A quadcopter lands on two of these, left and right, so we need 60 a year. They break in training and are changed on site.

Datum: the floor under the craft's centre, x sideways, y rearward. The hub plate's underside is 124 mm up. Below it a mount, 11 mm deep, has two sockets 8.4 mm square, centred at x = 24.7, y = ±35.9 where they meet the plate. They lean 19.5° outward going down, and seen from the side they stand upright. A 2.9 x 13 mm thread-forming screw comes from outside along x, 7.2 mm below the plate, and only locates: the plate takes the landing.

The craft must stand on a 15° slope; assume its centre of mass is no higher than 158 mm. A landing can put all 60 N on one side. It works outdoors on grass, up to 40 °C.

A leg that breaks in training should bend before it snaps, so the choice is PETG, printed solid. The whole side lies in one leaning plane and prints flat, with layers running along legs and skid. The inner face is cut flat for the bed.

The lean puts the skid 66.5 mm from the centre. Its straight part is 152 mm long, so the craft tips only beyond atan(66.5 / 158) = 23° sideways and 26° lengthwise.

The skid ties the feet of the two 8 mm legs, so they bend mainly sideways, under 30 N each. At the top of the round part that lever is 26 mm: 30 x 26 / 50 mm³ = 16 MPa, against a yield of about 45. Over the last 35 mm the leg grows into an 8 mm square tenon, where the moment is highest.

The tenon tops are cut level to bear on the plate, and 2.3 mm pilot holes take the screws.

The model, in CadQuery:

```python
"""Gear side, lying flat as it prints: the origin is the middle of the skid's axis, x runs along the skid, y up between the legs and z outward.
side_plane gives its place on the craft, from the floor under the centre."""

import math
import cadquery as cq

SIDES = (1, -1)
ABOVE = (0, 0, 1)
LEAD_IN = 0.4
BOTTOM_Z = 124
LEG_SCREW = (2.9, 13, 5.5, 2.4, 2.3, 3.2)
SKID_D, SKID_X, SKID_HALF = 10, 66.5, 76
LEG_D, LEG_LEAN, LEG_LENGTH = 8, 19.5, 120
SIDE_FLAT = 3.5  # the inner face is flat for the print bed
LEG_BLEND = 35  # the round leg grows into its square tenon where it bends most
TENON_T = LEG_D
TENON_U = SKID_HALF - LEG_LENGTH * math.sin(math.radians(LEG_LEAN))
TENON_V = LEG_LENGTH * math.cos(math.radians(LEG_LEAN))
TENON_END = (BOTTOM_Z - SKID_D / 2) / math.cos(math.radians(LEG_LEAN))
PAD_SIZE = (18, 13.5)
PAD_R = 2
LEG_SCREW_DROP = 7.2
PAD_X = SKID_X - TENON_END * math.sin(math.radians(LEG_LEAN)) + PAD_R


def side_plane(side):
    """The leaning plane of a gear side; its normal points outward."""
    lean = math.radians(LEG_LEAN)
    return cq.Plane((side * SKID_X, 0, SKID_D / 2), xDir=(0, side, 0), normal=(side * math.cos(lean), 0, math.sin(lean)))


def leg_section(workplane):
    """Round and of full depth; toward the print bed two flanks at 45 degrees run out to a narrow flat."""
    r = LEG_D / 2
    touch, flat = r * math.sqrt(0.5), r * math.tan(math.radians(22.5))
    return (
        workplane.moveTo(-touch, -touch)
        .lineTo(-flat, -r)
        .lineTo(flat, -r)
        .lineTo(touch, -touch)
        # one for each face of the tenon
        .threePointArc((r, 0), (touch, touch))
        .threePointArc((0, r), (-touch, touch))
        .threePointArc((-r, 0), (-touch, -touch))
        .close()
    )


tenon_start, middle = TENON_V - LEG_D / 4, LEG_D / 2 - SIDE_FLAT
half_u, half_t, lead = LEG_D / 2, TENON_T / 2, 2 * LEAD_IN
tenon_points = [
    (-half_u, -half_t + lead),
    (-half_u + lead, -half_t),
    (half_u - lead, -half_t),
    (half_u, -half_t + lead),
    (half_u, half_t),
    (-half_u, half_t),
]
under_plate = cq.Plane(cq.Location(side_plane(1)).inverse * cq.Location((0, 0, BOTTOM_Z)))

skid_r = SKID_D / 2
bulge = skid_r * math.sqrt(0.5)
side = (
    cq.Workplane("XY")
    .moveTo(-SKID_HALF - skid_r, 0)
    .threePointArc((-SKID_HALF - bulge, bulge), (-SKID_HALF, skid_r))
    .lineTo(SKID_HALF, skid_r)
    .threePointArc((SKID_HALF + bulge, bulge), (SKID_HALF + skid_r, 0))
    .close()
    .revolve(360, (0, 0, 0), (1, 0, 0))
)
side = side.cut(cq.Workplane("XY", origin=(0, 0, -SIDE_FLAT)).rect(3 * SKID_HALF, 2 * SKID_D).extrude(-SKID_D))

for s in SIDES:
    way = cq.Vector(s * (TENON_U - SKID_HALF), TENON_V, 0)
    foot = cq.Plane((s * SKID_HALF, 0, middle), xDir=cq.Vector(ABOVE).cross(way), normal=way)
    leg = leg_section(cq.Workplane(foot)).extrude(LEG_LENGTH - LEG_BLEND)
    leg_end = leg_section(cq.Workplane(foot).workplane(offset=LEG_LENGTH - LEG_BLEND))
    root = (
        cq.Workplane(cq.Plane((s * TENON_U, tenon_start, middle), xDir=(-1, 0, 0), normal=(0, 1, 0)))
        .polyline(tenon_points)
        .close()
    )
    blend = cq.Solid.makeLoft([leg_end.val(), root.val()], True)
    tenon = root.extrude(TENON_END + TENON_T - tenon_start)
    side = side.union(leg).union(cq.Workplane(obj=blend)).union(tenon)

# the tenons bear on the bottom plate
side = side.cut(cq.Workplane(under_plate).rect(200, 200).extrude(2 * TENON_T))
side = side.faces(">Y").edges().chamfer(LEAD_IN)

screw_plane = cq.Plane(
    under_plate.toWorldCoords((PAD_X, 0, -LEG_SCREW_DROP)), xDir=(1, 0, 0), normal=under_plate.xDir
)
screws = (
    cq.Workplane(screw_plane)
    .pushPoints([(s * TENON_U, 0) for s in SIDES])
    .circle(LEG_SCREW[4] / 2)
    .extrude(PAD_SIZE[0] / 2, both=True)
)

result = side.cut(screws)
```
